The bracket holds a 1.2 kg safety scanner and lets a fitter level its beam to a fraction of a degree. Take the scanner's axis in the beam's plane as the origin, y towards its back, z up.

The scanner's back is the plane y 53, with M5 threads at x ±20, z 45 and 100. The chassis floor lies at z −6. Three M5 studs rise from it to z 14, at (−24, 74), (22, 86) and (−6, 114). A bulkhead crosses behind at 45°, along x + y = 130, and a deck closes the space at z 149. Nothing may enter the beam's plane outside the 108° wedge behind the scanner.

Bumps reach 5 g. The setting must survive them. The place is indoors and dry. 100 a year.

Three studs make the levelling simple: a nut under the foot at each sets height, pitch and roll, and a lock nut above holds it. A sixth of a turn moves a nut 0.13 mm. Over the 34 to 41 mm between a stud and the line of the other two, that is about 0.2°.

I cut the bracket from 4 mm S235 and fold it once, which needs no tooling, then powder coat it. At 5 g the scanner pulls with 59 N, about 55 mm from the upright. That gives 3.2 N m on a 64 × 4 section, or 19 MPa. The foot bears more: the line of the two front studs lies 78 mm from the scanner's axis, which gives 4.6 N m on the 55 × 4 that their holes leave, or 31 MPa. S235 yields at 235 MPa, so the setting should hold.

The foot lies at z 1, which leaves 7 above the floor for a 4.7 nut and its travel. Its far end is cut at 45° and keeps 4 from the bulkhead. The upright carries four holes for the scanner. It has a wing on each side, whose lower edge stays 10 above the beam.

The part in build123d (millimetres):

```python
"""Scanner bracket."""

from functools import cache
from build123d import *

FLOOR_Z = 186
FLOOR_T = 5
FLOOR_TOP = FLOOR_Z + FLOOR_T
SCAN_Z = 197
SCANNER_BACK = 53
SCANNER_HOLES = [(x, z) for x in (-20, 20) for z in (45, 100)]
SCANNER_BRACKET_W, SCANNER_BRACKET_H, SCANNER_BRACKET_T, SCANNER_BRACKET_Z = 64, 117, 4, FLOOR_TOP + 7
SCANNER_WING = [(32, 9), (60, 12, 3), (60, 43, 5), (32, 71)]  # across, and up from the foot's underside; the beam passes under it
SCANNER_TOE = [(32, 92, 6), (2, 122, 6), (-14, 122, 6), (-32, 84, 6)]  # the foot's far end, which keeps clear of the bulkhead
SCANNER_FEET = [(-24, 74), (22, 86), (-6, 114)]
CLEAR = {3: 3.4, 4: 4.5, 5: 5.5, 6: 6.6, 8: 9, 10: 11}
Y = Vector(0, 1, 0)
Z = Vector(0, 0, 1)
TOP = (Align.CENTER, Align.CENTER, Align.MAX)


def shifted(points, by):
    return [(x + by[0], y + by[1]) for x, y in points]


def outline(points):
    """A face through corners (x, y) or (x, y, radius)."""
    with BuildSketch() as sketch:
        Polygon(*[p[:2] for p in points], align=None)
        for x, y, *radius in points:
            if radius:
                fillet(sketch.vertices().sort_by_distance((x, y, 0))[0], radius[0])
    face = sketch.sketch.face()
    return face if face.normal_at().Z > 0 else -face


def folded(path, t):
    """The section of a bent sheet that lies to the left of the path; the inside radius is one thickness."""
    ways = [(Vector(b) - Vector(a)).normalized() for a, b in zip(path, path[1:])]
    near, far = [], []
    for point, before, after in zip(path, [ways[0], *ways], [*ways, ways[-1]]):
        turn = before.cross(after).Z
        inner = Vector(point) + Z.cross(before + after) * (t / (1 + before.dot(after)))
        near.append((*point, 2 * t if turn > 0 else t) if turn else point)
        far.append((inner.X, inner.Y, t if turn > 0 else 2 * t) if turn else (inner.X, inner.Y))
    return outline(near + far[::-1])


def holes(plane, points, d, depth):
    """Round holes from the plane down into the piece being built."""
    with Locations(*[plane.location * Pos(*p) for p in points]):
        Cylinder(d / 2, depth, align=TOP, mode=Mode.SUBTRACT)


def level(z):
    return Plane.XY.offset(z)


@cache
def make_scanner_bracket():
    """The scanner's axis is x = y = 0, and the foot's underside is z = 0, 1 above the beam; the scanner's back lies on the upright, and the foot stands on three levelling nuts."""
    half, t = SCANNER_BRACKET_W / 2, SCANNER_BRACKET_T
    heel = SCANNER_BACK + 3 * t
    with BuildPart() as bracket:
        extrude(Plane.YZ * folded([(SCANNER_BACK, SCANNER_BRACKET_H), (SCANNER_BACK, 0), (heel, 0)], t), half, both=True)
        fillet(bracket.edges().filter_by(Axis.Y).group_by(Axis.Z)[-1], 5)
        extrude(outline([(-half, heel), (half, heel), *SCANNER_TOE]), t)
        for s in (-1, 1):
            extrude(Plane.XZ.offset(-SCANNER_BACK) * outline([(s * p[0], *p[1:]) for p in SCANNER_WING]), t, dir=Y)
        holes(level(t), SCANNER_FEET, CLEAR[5], t)
        holes(Plane.XZ.offset(-SCANNER_BACK), shifted(SCANNER_HOLES, (0, SCAN_Z - SCANNER_BRACKET_Z)), CLEAR[5], t)
    return bracket.part


result = make_scanner_bracket()
```
